A spring-loaded roller block hangs on an adjusting screw in use, and on a hand cam for threading. This part joins them. Datum: midway between two M4 threads in the block's front face, at x ±10; z up, mm.

Screw: axis along x at z 24, 2 ahead of the face. Its groove is centred at x 13, Ø5 and 2 wide at the bottom, with 45° flanks out to Ø14. Moving it 3.5 towards −x must raise the block 3.5.

Cam: Ø23, axis at (13,55). Its track reaches 4 above the axis when down, up to 11.5 turned, and runs from 0.5 behind the face to 5 ahead, where a full disc begins. Block rise: 7 at most.

The block's bearing boss ends at z −6.5. The spring presses down with 89 N, 104 N at 3.5 up and 119 N at 7 up. Greased yearly; 500 a year.

Both contacts lie in one plane, so a flat plate does the job: C45, 4 mm thick, laser cut and hardened because screw and cam rub on it. It is centred on the screw's axis and stays 1 mm clear of the cam's disc. Only the underside of the hook is ground, where the cam runs.

A nose 3 mm wide at its tip, with 45° flanks, sits in the groove and climbs as the screw moves, millimetre for millimetre. The hook stands 0.5 mm above the lowered cam, so in use the block rests on the screw alone.

The nose's arm is 4.5 mm high. That keeps its top 0.5 mm under the cam when the block is up. With 104 N on a lever of about 19 mm it sees about 150 N/mm², which hardened C45 carries easily. The inside corners of the spine have 3.5 mm radii.

The model, in FreeCAD:

```python
"""Inlet lifter. The brief's datum lies at (0, 18.5, 30) here; y points back, into the block."""

import math

import FreeCAD as App
import Part
from FreeCAD import Vector

CLEARANCE = {3: 3.4, 4: 4.5, 5: 5.5, 6: 6.6}
LIFT = 7
BLOCK_FRONT = 18.5
POST_IN = 20
LIFTER_T, LIFTER_SCREWS, LIFTER_FOOT, LIFTER_SPINE, LIFTER_R = 4, [(-10, 30), (10, 30)], (24, 36), (-16, -4), 3.5
HOOK_END, HOOK_H, NOSE_W = 22, 8, 3
KNOB_AT = (13, 85)
CAM_R = 11.5
HOOK_Z = KNOB_AT[1] + CAM_R - LIFT
GAP_Z = 54
GAP_HEAD_D = 14
GAP_NECK_D = 5
GAP_HEAD_L = 14
GAP_NECK_L = 2
NOSE_TIP, NOSE_ROOT = GAP_Z + (GAP_NECK_D + NOSE_W - GAP_NECK_L) / 2, GAP_Z + GAP_HEAD_D / 2 + 0.5


def outline(y, *corners):
    """A face at this y through the corners (x, z) or (x, z, radius)."""
    points = [Vector(c[0], y, c[1]) for c in corners]
    arcs, ends = [], []
    for i, (corner, p) in enumerate(zip(corners, points)):
        if len(corner) < 3:
            arcs.append(None)
            ends.append((p, p))
            continue
        radius = corner[2]
        a = (points[i - 1] - p).normalize()
        b = (points[(i + 1) % len(points)] - p).normalize()
        half = a.getAngle(b) / 2
        start = p + a * (radius / math.tan(half))
        end = p + b * (radius / math.tan(half))
        middle = p + (a + b).normalize() * (radius / math.sin(half) - radius)
        arcs.append(Part.Arc(start, middle, end).toShape())
        ends.append((start, end))
    edges = []
    for i, arc in enumerate(arcs):
        edges.append(Part.LineSegment(ends[i - 1][1], ends[i][0]).toShape())
        if arc:
            edges.append(arc)
    return Part.Face(Part.Wire(edges))


nose_x = POST_IN - GAP_HEAD_L / 2

(back, throat), (sole, instep), top = LIFTER_SPINE, LIFTER_FOOT, HOOK_Z + HOOK_H
root, arm_top = NOSE_W / 2 + NOSE_ROOT - NOSE_TIP, HOOK_Z - 2 * CAM_R - 0.5
foot = [(back, sole, 2), (-back, sole, 2), (-back, instep, 2), (throat, instep, LIFTER_R)]
nose = [(throat, NOSE_ROOT, LIFTER_R), (nose_x - root, NOSE_ROOT, LIFTER_R), (nose_x - NOSE_W / 2, NOSE_TIP), (nose_x + NOSE_W / 2, NOSE_TIP),
        (nose_x + root, NOSE_ROOT), (nose_x + root, arm_top, 1), (throat, arm_top, LIFTER_R)]
hook = [(throat, HOOK_Z, LIFTER_R), (HOOK_END, HOOK_Z), (HOOK_END, top, 2), (back, top, 6)]
part = outline(BLOCK_FRONT, *foot, *nose, *hook).extrude(Vector(0, -LIFTER_T, 0))
for x, z in LIFTER_SCREWS:
    part = part.cut(Part.makeCylinder(CLEARANCE[4] / 2, LIFTER_T + 2, Vector(x, BLOCK_FRONT + 1, z), Vector(0, -1, 0)))

result = part
Part.show(result)
```
